Fingers alone, at up to 1 N m, must close and release the vacuum seal of a tube union with this part. It runs on a 5/8-20 UN external thread; from that thread's end face, full thread lies between 0.9 and 8.1 mm back, and a hexagon begins 13 mm back. In front of the same face stands a loose sleeve with a flange 14.4 mm across and 2 mm thick, its rear 4.0 mm out, which the part must keep central and push up to 1.4 mm inward while a 9.525 ±0.127 mm tube passes through both. There is room for 28 mm diameter, the part is washed and steamed at 121 °C, and 3,000 are made a year.

At 1 N m, finger and thumb each push with 1,000 / 20.64 = 48 N on the 20.64 mm grip, so it has a straight knurl of 70 grooves, 0.3 mm deep. Round 316 bar is knurled while solid, then bored, threaded, parted, faced and passivated.

- The knurl stands 0.8 mm above a 19 mm skirt, which keeps the knurling tool clear of it.
- The cavity is 13.2 mm deep. The body reaches 9.2 mm into it at first touch and 10.6 mm at the end of travel, and the 11.9 mm thread, run-out included, goes beyond that.
- Behind the thread 1.3 mm of plain 14.6 mm bore centres the sleeve's flange.
- The mouth stays over 2 mm clear of the hexagon.
- A 2.5 mm end wall pushes the sleeve. Its 9.7 mm opening flares to 10.4 mm to lead the tube in.

The part in build123d (millimetres):

```python
"""Knurled nut: the origin is its mouth, 9.2 mm behind the external thread's end face at first touch; +z points outward."""

from math import radians, tan
from build123d import *

TUBE_BORE = 9.7  # takes 3/8 in tube to ASTM A269, 9.525 +-0.127
FUNNEL_D, FUNNEL_L = 10.4, 0.6  # leads the tube into the nut
EDGE = 0.2
VAC_THREAD, VAC_MINOR = 15.875, 14.6  # 5/8-20 UN, ASME B1.1
KNURLED_L, KNURLED_WALL, SKIRT_D, SKIRT_L = 15.7, 2.5, 19, 7.4
KNURL_D, KNURL_TEETH, KNURL_DEPTH, KNURL_CHAMFER = 20.64, 70, 0.3, 0.5
KNURLED_THREAD_L = 11.9  # with its run-out, which lies beyond the reach of the body's thread


def taper(large, small, angle):
    """Length of a cone between two diameters, at an angle to its axis."""
    return (large - small) / 2 / tan(radians(angle))


KNURLED_DEPTH = KNURLED_L - KNURLED_WALL
KNURL_START = SKIRT_L + taper(KNURL_D, SKIRT_D, 45)
UP = (Align.CENTER, Align.CENTER, Align.MIN)


def rim(part, d, z):
    """The circular edge of diameter d at height z."""
    return [e for e in part.edges().filter_by(GeomType.CIRCLE)
            if abs(2 * e.radius - d) < 0.01 and abs(e.arc_center.Z - z) < 0.01]


def nut_cavity(thread, minor, thread_l, depth, length):
    """The room in a nut: countersink, thread, guide bore and the tube's opening."""
    with BuildPart() as room:
        Cone(thread / 2 + EDGE, thread / 2, EDGE, align=UP)
        Cylinder(thread / 2, thread_l, align=UP)
        Cylinder(minor / 2, depth, align=UP)
        Cylinder(TUBE_BORE / 2, length, align=UP)
    return room.part


with BuildPart() as nut:
    with BuildSketch(Plane.XZ):
        Polygon((0, 0), (SKIRT_D / 2, 0), (SKIRT_D / 2, SKIRT_L), (KNURL_D / 2, KNURL_START),
                (KNURL_D / 2, KNURLED_L), (0, KNURLED_L), align=None)
    revolve(axis=Axis.Z)
    add(nut_cavity(VAC_THREAD, VAC_MINOR, KNURLED_THREAD_L, KNURLED_DEPTH, KNURLED_L), mode=Mode.SUBTRACT)
    chamfer(rim(nut, KNURL_D, KNURLED_L), KNURL_CHAMFER)
    chamfer(rim(nut, SKIRT_D, 0), EDGE)
    with Locations((0, 0, KNURLED_L - FUNNEL_L)):
        Cone(TUBE_BORE / 2, FUNNEL_D / 2, FUNNEL_L, align=UP, mode=Mode.SUBTRACT)
    # Straight knurl: 90 degree grooves
    with BuildSketch(Plane.XY.offset(SKIRT_L)):
        with PolarLocations(KNURL_D / 2, KNURL_TEETH):
            RegularPolygon(KNURL_DEPTH, 4)
    extrude(amount=KNURLED_L - SKIRT_L, mode=Mode.SUBTRACT)

result = nut.part
```
